- Coloured cover on the upper half of a toy car's axle pod. It carries an emblem and hides the socket where the pod meets its neck.
- Datum: middle of the axle, x away from the car's body, z up.
- Pod: a smooth bulge 28.5 mm high, reaching x = -28.5 and 37, with two 1.7 mm holes at (2, ±14).
- Socket to be hidden: 17.2 wide and 8.6 high above z = 0, out to x = -33.8.
- Neck: a ball of 19 mm radius centred at x = -52. It is loose, and this cover's end must keep it from sliding outward without pinching it.
- A matching cover meets this one at z = 0.
- Knocks, scuffs and a 1 m drop; 200,000 a year.

This part is mostly surface, so it follows the pod's bulge as an ABS skin 1.15 mm thick, with 0.12 mm beneath it for cement. ABS moulds the relief sharply and takes the sprayed colour. Two 1.6 mm pegs find the pod's holes and place the cover while the cement sets.

Toward the neck the skin rises into a hollow block, 29 mm wide and 21 high, which clears the socket. A 3 mm blend joins the two. From the block a half-round stub runs on to x = -37.4. Its inner edge passes the ball at 0.25 to 0.4 mm, close enough to keep it in place and still leave it free.

The emblem and a bar beside it stand 0.6 mm proud, so they are moulded in and cannot peel. The lower edge stops 0.1 mm above the seam to leave room for the matching cover.

The part in FreeCAD (millimetres):

```python
"""Upper pod trim."""

import FreeCAD as App
import Part
from FreeCAD import Vector
from math import copysign, cos, hypot, pi, radians, sin, tan

DRAFT = 1
PEG_D = 1.6
CEMENT = 0.12
POD_WALL = 1.4
POD_HALF_ROWS = ((0, 28.5, 37, 28.5, 2.9, 2.3), (12, 28.5, 35.5, 27.5, 2.9, 2.3), (22, 28, 32, 25.5, 2.8, 2.3), (31, 26, 27, 22, 2.4, 2.2),
                 (37, 25.5, 26, 23, 2.1, 2.1), (46, 27, 27, 26.5, 2, 2), (53, 27.3, 27.3, 27.3, 2, 2))
TRIM_T = 1.15
TRIM_PLAN = ((-45, 29), (-14, 29), (8, 24), (27, 13))
TRIM_PEGS = ((2, 14), (2, -14))
EMBLEM_STEP = 0.6
EMBLEM_PLAN = ((-8, 0), (-8, 5), (-11, 7.5), (-17.5, 7.5), (-20, 10.5), (-20, 16), (-3, 16), (14, 12), (19, 7.5), (19, 0))
EMBLEM_BAR = (-23.5, -11, 3)
BLOCK_X, BLOCK_W, BLOCK_H, BLOCK_BLEND = -33.5, 29, 21, 3
STUB_R, STUB_X = 13.4, -37.4


def both_sides(half):
    """A plan outline from its left half."""
    return [*half, *[(x, -y) for x, y in reversed(half) if y]]


def rectangle(x0, x1, y0, y1):
    return [(x0, y0), (x1, y0), (x1, y1), (x0, y1)]


def outline(plan, z, corner, inset=0.0):
    """A counterclockwise plan outline at z with round corners, moved inward by the inset."""
    up = Vector(0, 0, 1)
    arcs = []
    for corner_points in zip([plan[-1], *plan[:-1]], plan, [*plan[1:], plan[0]]):
        a, p, b = [Vector(x, y, z) for x, y in corner_points]
        u, v = (p - a).normalize(), (b - p).normalize()
        turn = copysign(1, u.cross(v).z)
        miter = up.cross(u + v) * (1 / (1 + u.dot(v)))
        center = p + miter * (turn * corner)
        reach = turn * corner - inset
        arcs.append([center - n * reach for n in (up.cross(u), Vector(miter).normalize(), up.cross(v))])
    edges = []
    for before, arc in zip([arcs[-1], *arcs[:-1]], arcs):
        edges.append(Part.LineSegment(before[2], arc[0]).toShape())
        edges.append(Part.Arc(*arc).toShape())
    return Part.Wire(edges)


def slab(plan, z0, z1, draft=DRAFT, corner=0.0):
    """A plan outline raised from z0 to z1; it narrows by the draft on the way."""
    clockwise = sum(a[0] * b[1] - b[0] * a[1] for a, b in zip(plan, [*plan[1:], plan[0]])) < 0
    plan = plan[::-1] if clockwise else plan
    base = outline(plan, z0, corner)
    if not draft:
        return Part.Face(base).extrude(Vector(0, 0, z1 - z0))
    return Part.makeLoft([base, outline(plan, z1, corner, (z1 - z0) * tan(radians(draft)))], True, True)


def upright(profile, half):
    """A closed (x, z) profile extruded to half each way along Y."""
    points = [Vector(x, -half, z) for x, z in profile]
    return Part.Face(Part.makePolygon([*points, points[0]])).extrude(Vector(0, 2 * half, 0))


def drum(x0, x1, r, draft=DRAFT):
    """Half a drum along X that stands on the parting plane, with draft on its ends."""
    lean = (r + 1) * tan(radians(draft))
    round_bar = Part.makeCylinder(r, x1 - x0 + 2)
    round_bar.Placement = App.Placement(Vector(x0 - 1, 0, 0), App.Rotation(Vector(0, 1, 0), 90))
    return round_bar.common(upright([(x0, 0), (x1, 0), (x1 - lean, r + 1), (x0 + lean, r + 1)], r + 2))


def spline(points, start, end):
    """A cubic spline through points at parameters 0, 1, 2..., with the given end derivatives."""
    first, last = points[0] + start * (1 / 3), points[-1] - end * (1 / 3)
    n = len(points) - 2
    diagonal = [3.5, *[4.0] * (n - 2), 3.5]
    poles = [p * 6 for p in points[1:-1]]
    poles[0] = poles[0] - first * 1.5
    poles[-1] = poles[-1] - last * 1.5
    for k in range(1, n):
        poles[k] = poles[k] - poles[k - 1] * (1 / diagonal[k - 1])
        diagonal[k] -= 1 / diagonal[k - 1]
    poles[-1] = poles[-1] * (1 / diagonal[-1])
    for k in range(n - 2, -1, -1):
        poles[k] = (poles[k] - poles[k + 1]) * (1 / diagonal[k])
    curve = Part.BSplineCurve()
    curve.buildFromPolesMultsKnots([points[0], first, *poles, last, points[-1]], [4, *[1] * n, 4],
                                   [float(k) for k in range(n + 2)], False, 3)
    return curve.toShape()


def section(x, y0, y1, high, fullness0, fullness1):
    """Half an oval across X, from 1 below the parting plane, that leans in by the draft."""
    lean = (high + 1) * tan(radians(1.5))
    points = [Vector(x, y1, -1)]
    for k in range(1, 12):
        across, up = cos(k * pi / 12), sin(k * pi / 12)
        half, fullness = (y1, fullness1) if across > 0 else (-y0, fullness0)
        reach = (abs(across) ** fullness + up ** fullness) ** (-1 / fullness)
        points.append(Vector(x, (half - lean * up * reach) * across * reach, -1 + (high + 1) * up * reach))
    points.append(Vector(x, y0, -1))
    ways = [Vector(0, -lean, s * (high + 1)) * (pi / 12) for s in (1, -1)]
    return Part.Wire([spline(points, *ways), Part.LineSegment(points[-1], points[0]).toShape()])


def skin(rows, grow, stations):
    """A smooth half body through rows of (x, y0, y1, height, fullness on each side), grown outward by a layer."""
    rates = [[(v - u) / (b[0] - a[0]) for u, v in zip(a, b)] for a, b in zip(rows, rows[1:])]
    spans = [b[0] - a[0] for a, b in zip(rows, rows[1:])]
    slopes = [rates[0], *([(p * h + q * g) / (g + h) for p, q in zip(a, b)] for a, b, g, h in zip(rates, rates[1:], spans, spans[1:])), rates[-1]]
    sections = []
    for i in range(stations):
        x = rows[0][0] + (rows[-1][0] - rows[0][0]) * i / (stations - 1)
        k = max(j for j in range(len(spans)) if rows[j][0] <= x + 1e-9)
        t, h = (x - rows[k][0]) / spans[k], spans[k]
        ends = list(zip(rows[k], rows[k + 1], slopes[k], slopes[k + 1]))
        size = [(1 + 2 * t) * (1 - t) ** 2 * a + t * (1 - t) ** 2 * h * p + t * t * (3 - 2 * t) * b + t * t * (t - 1) * h * q for a, b, p, q in ends]
        layer = [grow * hypot(1, 6 * t * (1 - t) * (b - a) / h + (1 - t) * (1 - 3 * t) * p + t * (3 * t - 2) * q) for a, b, p, q in ends]
        sections.append(section(x, size[1] - layer[1], size[2] + layer[2], size[3] + layer[3], *size[4:]))
    return Part.makeLoft(sections, True, False, False, 8)


def pod_skin(grow=0.0):
    rows = [(y, -outer, inner, high, n_outer, n_inner) for y, inner, outer, high, n_inner, n_outer in POD_HALF_ROWS]
    body = skin((*[(-y, *rest) for y, *rest in rows[:0:-1]], *rows), grow, 21)
    return body.rotated(Vector(0, 0, 0), Vector(0, 0, 1), 90)


def freeform_faces(solid):
    return [face for face in solid.Faces if isinstance(face.Surface, Part.BSplineSurface)]


def pad(body, prism, radius):
    """What a prism cuts from a skin, with the cut edge rounded."""
    solid = body.common(prism).Solids[0]
    crown = max(freeform_faces(solid), key=lambda face: face.CenterOfMass.z)
    return solid.makeFillet(radius, [edge for edge in crown.Edges if edge.CenterOfMass.z > 0])


def trim_block(inset):
    """The block on the trim's inner face and the round stub that meets the neck's ball."""
    half, top = BLOCK_W / 2 - inset, BLOCK_H - inset
    x0 = BLOCK_X + inset
    right, left = Vector(x0, half - 1.5, top - 2.5), Vector(x0, 1.5 - half, top - 2.5)
    corners = [right, Vector(x0, half, -1), Vector(x0, -half, -1), left]
    edges = [Part.LineSegment(a, b).toShape() for a, b in zip(corners, corners[1:])]
    edges.append(Part.Arc(left, Vector(x0, 0, top), right).toShape())
    block = Part.Face(Part.Wire(edges)).extrude(Vector(24, 0, 0))
    block = block.makeFillet(3 - inset, [edge for edge in block.Edges if edge.BoundBox.XLength > 20 and edge.CenterOfMass.z > 0])
    # the front face leans back by 2 degrees
    block = block.common(upright([(x0, -2), (x0 + 30, -2), (x0 + 30, 30), (x0 + 32 * tan(radians(2)), 30)], 20)).Solids[0]
    if not inset:
        front = min(block.Faces, key=lambda face: face.CenterOfMass.x)
        block = block.makeFillet(1, [edge for edge in front.Edges if edge.CenterOfMass.z > 0])
    stub = drum(STUB_X - (inset > 0), -25, STUB_R + 0.5 - inset)
    return block.fuse(stub.translated(Vector(0, 0, -0.5))).Solids[0]


def pod_trim(reliefs):
    part = pad(pod_skin(CEMENT + TRIM_T), slab(both_sides(TRIM_PLAN), -2, 50, DRAFT, 5), 0.6)
    part = part.fuse(trim_block(0))
    part = part.common(Part.makeBox(200, 200, 100, Vector(-100, -100, 0.1))).Solids[0]
    # blend the block into the trim's outer skin
    crown = max(freeform_faces(part), key=lambda face: face.Area)
    seam = [edge for edge in crown.Edges
            if edge.CenterOfMass.z > 0.2 and edge.CenterOfMass.x < 0 and abs(edge.CenterOfMass.y) < BLOCK_W / 2]
    part = part.makeFillet(BLOCK_BLEND, seam)
    raised = pod_skin(CEMENT + TRIM_T + EMBLEM_STEP)
    for plan in reliefs:
        part = part.fuse(pad(raised, slab(plan, 12, 40, 0, 0.8), 0.5))
    pegs = [Part.makeCylinder(PEG_D / 2, 40, Vector(x, y, 10)) for x, y in TRIM_PEGS]
    part = part.cut(pod_skin(CEMENT).cut(pegs))
    return part.cut(pod_skin(-POD_WALL - 1)).cut(trim_block(TRIM_T))


emblem = [*EMBLEM_PLAN[1:-1], *[(x, -y) for x, y in EMBLEM_PLAN[-2:0:-1]]]

result = pod_trim([emblem, rectangle(*EMBLEM_BAR[:2], -EMBLEM_BAR[2], EMBLEM_BAR[2])])
Part.show(result)
```
